A die casting machine's rear platen is held on four tie bars by nuts. A central gear turns all four together to suit the die's thickness, so each nut is also a gear.

- Bar: M48×3 thread; it doesn't turn.
- Space: the platen's back has a 50 mm hole round the bar. A retainer plate with a 54 mm hole lies 60.2 mm behind it.
- Central gear: module 3, 133 teeth, 20°, 253.85 mm from the bar's axis, 0.2 to 30.2 mm behind the platen.
- A guard stands 65 mm from the bar's axis.
- Locking presses the platen on the nut with 150 kN at every shot, for 10 million shots. The nut can't be preloaded.
- Setting: 205 mm of travel at 0.5 mm/s, 5 kN per nut either way. It must hold its place without a brake.
- Greased; oil mist around.
- 480 a year.

Nut and gear are one piece of 42CrMo4, so no key or press fit has to pass the torque. It is turned, threaded, hobbed, and nitrided against fatigue and wear. Both end faces are ground afterwards, to a length of 60 mm, which leaves 0.2 mm of play.

The full length is threaded. Over half of the cylinder π × 48 × 60 mm, 150 kN shear the thread at 33 MPa. The lead is only 3 mm on about 46 mm, or 1.2°, so the thread locks itself.

The gear has 36 teeth. With the central gear's 133 that needs 253.5 mm between centres, and the 0.35 mm left over gives backlash.

The teeth are at the platen's end, where their wide face takes the thrust: 150 kN on the ring from 50 to 100.5 mm is 25 MPa. Behind them the nut narrows to an 80 mm hub, below the tooth roots, so the hob can run out.

The part in CadQuery (millimetres):

```python
"""Gear nut."""

import math
import cadquery as cq


def sin(a):
    return math.sin(math.radians(a))


def cos(a):
    return math.cos(math.radians(a))


BAR_THREAD = 48
MODULE = 3
NUT_TEETH = 36
GEAR_W = 30
GEAR_NUT_L = 60


def gear_teeth(teeth):
    """Involute teeth of 20 degrees, from z = 0 down."""
    pitch = MODULE * teeth / 2
    base, root, tip = pitch * cos(20), pitch - 1.25 * MODULE, pitch + MODULE

    def roll(r):
        angle = math.acos(min(base / r, 1))
        return math.degrees(math.tan(angle) - angle)

    def point(r, k, side):
        angle = 360 * k / teeth + side * (90 / teeth + roll(pitch) - roll(r))
        return r * cos(angle), r * sin(angle)

    foot = max(base, root)
    radii = [foot + (tip - foot) * i / 4 for i in range(5)]
    profile = cq.Workplane("XY").moveTo(*point(root, -1, 1))
    for k in range(teeth):
        profile = profile.lineTo(*point(root, k, -1))
        if foot > root:
            profile = profile.lineTo(*point(foot, k, -1))
        profile = (
            profile.spline([point(r, k, -1) for r in radii[1:]], includeCurrent=True)
            .lineTo(*point(tip, k, 1))
            .spline([point(r, k, 1) for r in radii[-2::-1]], includeCurrent=True)
        )
        if foot > root:
            profile = profile.lineTo(*point(root, k, 1))
    return profile.close().extrude(-GEAR_W)


shaft = (
    cq.Workplane("XY", origin=(0, 0, -GEAR_NUT_L))
    .circle(80 / 2)
    .extrude(GEAR_NUT_L - GEAR_W)
    .faces("<Z")
    .edges()
    .chamfer(1)
)

nut = gear_teeth(NUT_TEETH).union(shaft).faces("<Z").workplane().hole(BAR_THREAD)

result = nut
```
